The shaft of a six-pole servo motor carries the magnets and everything else that turns. Positions are in mm behind the motor's mounting face; minus is ahead of it.
- Pulley: bore 9, with a keyway for a 3 × 3 × 16 key. It seats at −14, on a shaft end 20 long.
- Front bearing: bore 10, from 0.5 to 8.5.
- Magnets: two rows, each 29 long, curved to 16.1 inside, from 19 to 77. A balance ring, bore 13 and 3 thick, closes each end.
- Brake hub: bore 10, from 84 to 102.3, same key.
- Rear bearing: bore 8, from 102.5 to 109.5.
- Encoder hub: bore 6, seated at 111 and 8.5 deep, held by a central M3 bolt.
- Belt: two strands of 40 N each, centred at −20.
- Torque 0.9 N m at most, either way; 3,000 rpm.
- The shaft must carry the magnets' flux.
- 1,500 a year.

The shaft is thickest under the magnets and steps down toward both ends, so each piece but the magnets slides on from its own end and stops at a shoulder. I turn it from C45, a magnetic steel that closes the flux path between poles, and grind all seats in one holding so that they run true.

- **Magnet seat:** 16 across and 58 long, leaving 0.05 for glue. The 12.95 necks beside it centre the balance rings.
- **Bearing seats:** 10.005 and 8.005, a light press. Ahead of the front one the shaft is 9.98, so the bearing slides freely until it reaches its seat.
- **Pulley and brake seats:** 8.98 and 9.98, a sliding fit, each with a keyseat 2.98 wide that grips its key.
- **Encoder end:** 5.98 across, 8 long, with an M3 thread 9 deep.

The belt pulls with 80 N, 24.5 mm ahead of the front bearing's middle. That is 1.96 N m, or 20 MPa of bending in the 10 mm seat. At the pulley's keyseat, counted as only 7.2 mm round, 0.9 N m gives 12 MPa of shear.

The model, in CadQuery:

```python
"""Rotor shaft."""

import cadquery as cq

PITCH = {2.5: 0.45, 3: 0.5, 4: 0.7, 5: 0.8, 6: 1}
TIGHT, SLIP = 0.005, 0.02  # bearing journals are k5 and hubs slide on
RIM_T = 1
TOOTH_L = 10
BELT_X = -20
PULLEY_X = BELT_X + TOOTH_L / 2 + RIM_T
SHAFT_BORE = 9
KEY_W = 3
KEY_L = 16
KEY_SUNK = 1.8
KEYSEAT_W = 2.98
SHAFT_D = SHAFT_BORE - SLIP
KEY_FLOOR = SHAFT_BORE / 2 - KEY_SUNK
SHAFT_START, KEY_X = PULLEY_X - 20, PULLEY_X - 10  # the pulley's shaft end is 9 x 20
FRONT_BEARING, FRONT_BEARING_X, REAR_BEARING, REAR_BEARING_X = (10, 26, 8), 0.5, (8, 22, 7), 102.5
STATOR_X = 19
STATOR_L = 58
ROTOR_D = 16
GLUE_LINE = 0.05
ROTOR_NECK = 13
BRAKE_X = 84
BRAKE_SEAT_D = 10
BRAKE_KEY_X = (BRAKE_X + REAR_BEARING_X) / 2
BRAKE_KEY_FLOOR = BRAKE_SEAT_D / 2 - KEY_SUNK
ENCODER_X = 111
ENCODER_PIN_D = 6
ENCODER_PIN_L = 8
ROTOR_END = ENCODER_X + ENCODER_PIN_L
ROTOR_TAP = 9
NECK_X, STATOR_END = FRONT_BEARING_X + FRONT_BEARING[2], STATOR_X + STATOR_L


def stepped(*steps, chamfer):
    """The contour [(d, z), ...] of a turned piece from its steps (d, from, to), chamfered at both ends."""
    points = [(d, z) for d, start, end in steps for z in (start, end)]
    (d0, z0), (d1, z1) = points[0], points[-1]
    return [(d0 - 2 * chamfer, z0), (d0, z0 + chamfer), *points[1:-1], (d1, z1 - chamfer), (d1 - 2 * chamfer, z1)]


ROTOR_STEPS = [(SHAFT_D, SHAFT_START, PULLEY_X), (FRONT_BEARING[0] - SLIP, PULLEY_X, 0), (FRONT_BEARING[0] + TIGHT, 0, NECK_X),
               (ROTOR_NECK - GLUE_LINE, NECK_X, STATOR_X), (ROTOR_D, STATOR_X, STATOR_END),
               (ROTOR_NECK - GLUE_LINE, STATOR_END, BRAKE_X), (BRAKE_SEAT_D - SLIP, BRAKE_X, REAR_BEARING_X),
               (REAR_BEARING[0] + TIGHT, REAR_BEARING_X, ENCODER_X), (ENCODER_PIN_D - SLIP, ENCODER_X, ROTOR_END)]


def half_section(contour):
    points = [(0, contour[0][1]), *[(d / 2, z) for d, z in contour], (0, contour[-1][1])]
    return cq.Workplane("XZ").polyline(points).close()


def top_plane(height, z):
    """A plane that looks up, over the point z of the axis."""
    return cq.Plane(origin=(0, height, z), xDir=(-1, 0, 0), normal=(0, 1, 0))


def keyseat(floor, z):
    return cq.Workplane(top_plane(floor, z)).slot2D(KEY_L, KEYSEAT_W, 90).extrude(KEY_W)


result = (
    half_section(stepped(*ROTOR_STEPS, chamfer=0.3))
    .revolve(360, (0, 0), (0, 1))
    .cut(keyseat(KEY_FLOOR, KEY_X))
    .cut(keyseat(BRAKE_KEY_FLOOR, BRAKE_KEY_X))
    .faces(">Z").workplane(origin=(0, 0, ROTOR_END)).hole(3, ROTOR_TAP)
    .faces(">Z").workplane(origin=(0, 0, ROTOR_END)).hole(3 - PITCH[3], ROTOR_TAP + 3 * PITCH[3])
)
```
